- Three spacers join the coil body of a spring-applied brake to its cover plate, set its air gap, and stop the armature from turning.
- Coil body: pockets 9 across and 3 deep, with an M5 thread in the floor.
- Between pole face and cover plate lie, in order, the 0.3 mm air gap, a 7.6 armature and a 7.0 friction disc.
- An M5 screw through the cover plate clamps each spacer with about 5 kN.
- The armature has 9 mm notches, 61 mm from the axis, slides along the spacers and brings up to 32 N m, at the linings' highest friction. The cover plate, which only the spacers and their screws hold, brings as much.
- 1,200 a year; dry, with lining dust.

The length is the sum of what it spans: 3 + 0.3 + 7.6 + 7 = 17.9 mm. An error goes straight into the 0.3 gap, so the parted end is faced.

The outside is 8.9, for 0.1 of play in pocket and notch: enough for the armature to slide, little enough to keep the brake's rocking small. A 5.5 bore passes the screw. With 0.3 chamfers outside, the end face has π/4 x (8.3² - 5.5²) = 30 mm2, so 5 kN presses it with 165 MPa, which drawn bar bears.

If one spacer alone took the armature's torque it would see 32 / 0.061 = 525 N. The cover plate is clamped to all three and adds a third as much to each, 175 N, and the pocket holds the foot against these 700 N. Free-cutting bright bar suits a small piece turned in a collet.

The model, in FreeCAD:

```python
"""Brake spacer."""

import FreeCAD as App
import Part
from FreeCAD import Vector

CLEAR = {2.5: 3.1, 3: 3.4, 4: 4.5, 5: 5.5, 6: 6.6}
AIR_GAP = 0.3
ARMATURE_T = 7.6
LINING_T = 1.5
WEB_T = 4
FRICTION_T = WEB_T + 2 * LINING_T
SPACER_NOTCH, SPACER_POCKET, SPACER_CHAMFER = 9, 3, 0.3  # the spacers stand in pockets as wide as the armature's notches
SPACER_D, SPACER_L = SPACER_NOTCH - 0.1, SPACER_POCKET + AIR_GAP + ARMATURE_T + FRICTION_T


def tube(outer, inner, length):
    return Part.makeCylinder(outer / 2, length).cut(Part.makeCylinder(inner / 2, length + 2, Vector(0, 0, -1)))


spacer = tube(SPACER_D, CLEAR[5], SPACER_L)
rims = [e for e in spacer.Edges if isinstance(e.Curve, Part.Circle) and abs(e.Curve.Radius - SPACER_D / 2) < 1e-4]
spacer = spacer.makeChamfer(SPACER_CHAMFER, rims)

result = spacer
Part.show(result)
```
